- Carries a nodding head and turns with it. Datum: pan axis (x right, y rear) and tilt axis height (z).
- Pan servo, shaft down on the datum: body 12.2 x 22.8, centred at y -5.3, its top at z -10. Ear tops at z -28, M2 holes at y 8.6 and -19.2. It enters from below; a 4 x 1.4 lead leaves its rear face.
- Tilt axis at y -4.5. Left: spline tip at x -23.5; a horn with a 6.9 hub fits from outside, with an M2 screw 7 below the axis. Right: a 4.9 bush turns, between a bracket at x 10.8 and a flange at x 16.
- The face, 29 wide, nods 45 degrees; its lower edge swings to y -9.5, z -21.
- 50 N down at the tilt axis; 1,500 a year.

One U of 2 mm aluminium, laser-cut and bent, holds both axes. The hub seat (7.1 mm) and bush seat (5 mm) are reamed after bending so that they line up.

The arms' inner faces are at x -21.5 and 13.5. The face reaches x 14.5, so the right arm's lower front is cut back to y -3; a straight arm would stop the nod at about 36 degrees.

The floor lies on top of the servo's ears, so a press bears on them directly and not on the screws. A tongue in front and a tail behind reach the ears. Beside the window the tongue narrows to two 2.7 mm strips: 23.6 N x 6.2 mm / 3.6 mm³ = 41 MPa in bending, well below yield.

A notch at the window's rear passes the lead. It runs into the rear ear's hole, so that screw needs a nut; the front hole is tapped.

CAD program (CadQuery, mm):

```python
"""Yoke. Its origin is on the pan axis, on top of the floor; the tilt axis, the brief's z = 0, is 26 above that."""

import cadquery as cq

M2, M25 = 2, 2.5
M2_CLEAR = 2.2
LEAD_IN = 0.3
CAP_HEAD = {M2: (3.8, 2, 1.5), M25: (4.5, 2.5, 2)}  # ISO 4762: across, high, key
BOTTOM_T = 1.5
DECK_T = 2
POST_L = 25
BOTTOM_Z = CAP_HEAD[M25][1]
POST_Z = BOTTOM_Z + BOTTOM_T
DECK_Z = POST_Z + POST_L
DECK_TOP = DECK_Z + DECK_T
SERVO_L = 22.8
SERVO_W = 12.2
SERVO_TIP = 31.5
SERVO_MID = SERVO_L / 2 - SERVO_W / 2
SERVO_OUTLET = (4, 1.4)
EAR_Z = 18
EAR_HOLES = 27.8
EARS = [SERVO_MID + s * EAR_HOLES / 2 for s in (-1, 1)]
SERVO_PLAY = 0.2
HORN_T = 1.5
HUB_HOLE = 7.1
HORN_SCREW = 7
SHEET, BEND_R = 2, 2
FOOT_LIFT = 1.5
FOOT_Z = DECK_TOP + FOOT_LIFT
FOOT_TOP = FOOT_Z + SHEET
PAN_SERVO_Z = FOOT_TOP + HORN_T + SERVO_TIP
FLOOR_TOP = PAN_SERVO_Z - EAR_Z + SHEET
TILT_Y, TILT_Z = -4.5, 77.5
AXIS_H = TILT_Z - FLOOR_TOP
ARM_LEFT, ARM_RIGHT, ARM_D, ARM_OVER, ARM_CHAMFER = -21.5, 13.5, 17, 7, 2.4
FLOOR_FRONT, FLOOR_BACK, ARM_ROOT = TILT_Y - ARM_D / 2, 6, 8
TONGUE_W, TONGUE_L, TONGUE_R, TONGUE_ROOT = 18, 33, 2.5, 1.5
TAIL_LEFT, TAIL_BACK = -8, 15.5  # the floor behind the servo
SETBACK_Y, SETBACK_LOW, SETBACK_HIGH, SETBACK_RELIEF = -3, 11, 22, 0.3  # the right arm stands back to let the face nod past it
PIVOT_HOLE = 5
LEAD_NOTCH_R = 0.5


def u_sheet(left, right, height):
    """Sheet bent to a U between two inner faces; the inside of its back is at 0."""
    outer, inner = (
        cq.Workplane("XZ", origin=(left - out, FLOOR_FRONT, -out))
        .rect(right - left + 2 * out, height + out, centered=False)
        .extrude(FLOOR_FRONT - FLOOR_BACK)
        .edges("|Y and <Z")
        .fillet(BEND_R + out)
        for out in (SHEET, 0)
    )
    return outer.cut(inner)


def rounded_plate(width, length, radius, y):
    """Plate as thick as the floor, centred on x = 0 and the given y."""
    return (
        cq.Workplane("XY", origin=(0, y, 0))
        .rect(width, length)
        .extrude(-SHEET)
        .edges("|Z")
        .fillet(radius)
    )


top, back = AXIS_H + ARM_OVER, TILT_Y + ARM_D / 2
tail_right = ARM_RIGHT - BEND_R - SETBACK_RELIEF

arm_trim = (
    cq.Workplane("YZ")
    .polyline([(FLOOR_BACK, ARM_ROOT), (FLOOR_BACK, top), (back - ARM_CHAMFER, top), (back, top - ARM_CHAMFER)])
    .close()
    .polyline([(FLOOR_FRONT, top - ARM_CHAMFER), (FLOOR_FRONT + ARM_CHAMFER, top), (FLOOR_FRONT, top)])
    .close()
    .extrude(ARM_RIGHT - ARM_LEFT, both=True)
)
setback = (
    cq.Workplane("YZ", origin=(tail_right, 0, 0))
    .polyline([(FLOOR_FRONT, -SHEET), (SETBACK_Y, -SHEET), (SETBACK_Y, SETBACK_LOW), (FLOOR_FRONT, SETBACK_HIGH)])
    .close()
    .extrude(ARM_RIGHT)
)
yoke = u_sheet(ARM_LEFT, ARM_RIGHT, top).cut(arm_trim).cut(setback)

# A tongue in front and a wider tail behind carry the pan servo's ears
tongue = rounded_plate(TONGUE_W, TONGUE_L, TONGUE_R, -SERVO_MID)
tail = (
    cq.Workplane("XY")
    .polyline([
        (TAIL_LEFT - TAIL_BACK + FLOOR_BACK, FLOOR_BACK),
        (tail_right, FLOOR_BACK),
        (tail_right, TAIL_BACK),
        (TAIL_LEFT, TAIL_BACK),
    ])
    .close()
    .extrude(-SHEET)
    .edges("|Z and >Y")
    .fillet(TONGUE_R)
)
yoke = (
    yoke.union(tail)
    .union(tongue)
    .edges("|Z")
    .edges(cq.selectors.BoxSelector(
        (-TONGUE_W / 2 - 0.01, FLOOR_FRONT - 0.01, -SHEET),
        (TONGUE_W / 2 + 0.01, FLOOR_FRONT + 0.01, 0),
    ))
    .fillet(TONGUE_ROOT)
)

yoke = yoke.cut(rounded_plate(SERVO_W + 2 * SERVO_PLAY, SERVO_L + 2 * SERVO_PLAY, 0.8, -SERVO_MID))
yoke = yoke.cut(cq.Workplane("XY").center(0, -EARS[1]).circle(M2 / 2).extrude(-SHEET))
# The servo's lead comes up through a notch; this runs into the rear ear's hole, which therefore takes a nut
yoke = yoke.cut(
    rounded_plate(SERVO_OUTLET[0] + 2 * SERVO_PLAY, 2 * (SERVO_OUTLET[1] + 2 * SERVO_PLAY), LEAD_NOTCH_R, SERVO_W / 2)
)
yoke = yoke.cut(
    cq.Workplane("XY")
    .center(0, -EARS[0] - M2_CLEAR / 2)
    .slot2D(2 * M2_CLEAR, M2_CLEAR, 90)
    .extrude(-SHEET)
)

# Seats on the tilt axis, each led in from outside
for x, plane, d in ((ARM_LEFT - SHEET, "ZY", HUB_HOLE), (ARM_RIGHT + SHEET, "YZ", PIVOT_HOLE)):
    yoke = (
        yoke.copyWorkplane(cq.Workplane(plane, origin=(x, TILT_Y, AXIS_H)))
        .cskHole(d, d + 2 * LEAD_IN, 90, depth=SHEET)
    )
yoke = (
    yoke.copyWorkplane(cq.Workplane("YZ", origin=(ARM_LEFT, TILT_Y, AXIS_H - HORN_SCREW)))
    .hole(M2, depth=SHEET)
)

result = yoke
```
